A servo motor needs a field for its ratings, with separate lines for motor, brake and encoder, which a fitter reads from the side.
- Place: the painted side of the aluminium housing, 171 mm long. Its middle is an arc of 70 mm radius spanning 10.2 degrees above and below the centre line; straight flanks run on from it to about 45 mm from the centre line.
- The centre of the field is 130 mm behind the housing's front end, and the field must stay on the housing.
- The next motor stands close by, so it may add no more than 1 mm to the width.
- The surface reaches about 110 °C and is hosed down.
- It has to lie flat to its edges for the motor's life.
- 4,000 a year.

Adhesive polyester film, 0.2 mm thick, bends round the housing by itself and needs no screw holes in a sealed wall. A stiff metal plate would have to be rolled to the arc. PET also stands the surface temperature. The blank is a plain rectangle, cut on a die.

It is 72 mm long and 33 mm high, which leaves room for three groups of data. With its centre 130 mm from the front it ends at 166 mm, 5 mm short of the housing's rear edge.

The arc is only 25 mm long round the side, so about 4 mm of film at the top and bottom lies on the straight flanks. These leave the arc as tangents. The film therefore bends in one direction only and meets no step, which keeps its edges from lifting.

CAD program (build123d, mm):

```python
"""Rating plate. Laid round the barrel, which is the housing's arc, and on over both flanks.

The origin is on the barrel at the centre of the field: X runs along the motor, Y up, and Z out of its side.
"""

import math
from build123d import *

LOBE = 62.5
NOTCH = 48
BARREL_R = 70
FILM = 0.2
PLATE_LABEL = (72, 33)


def polar(r, angle):
    return r * math.cos(math.radians(angle)), r * math.sin(math.radians(angle))


def tangent(radius, x, y):
    """The angle at which a line from (x, y) touches the barrel."""
    return math.degrees(math.atan2(y, x) - math.acos(radius / math.hypot(x, y)))


FLANK = tangent(BARREL_R, LOBE, NOTCH)

tail = PLATE_LABEL[1] / 2 - math.radians(FLANK) * BARREL_R
with BuildPart() as plate:
    with BuildSketch(Plane.YZ):
        with BuildLine():
            ends = []
            for r in (BARREL_R, BARREL_R + FILM):
                y, z = polar(r, 90 - FLANK)
                dy, dz = polar(tail, -FLANK)
                ThreePointArc((-y, z - BARREL_R), (0, r - BARREL_R), (y, z - BARREL_R))
                ends.append((y + dy, z + dz - BARREL_R))
                for side in (1, -1):
                    Line((side * y, z - BARREL_R), (side * (y + dy), z + dz - BARREL_R))
            for side in (1, -1):
                Line(*[(side * y, z) for y, z in ends])
        make_face()
    extrude(amount=PLATE_LABEL[0] / 2, both=True)

result = plate.part
```
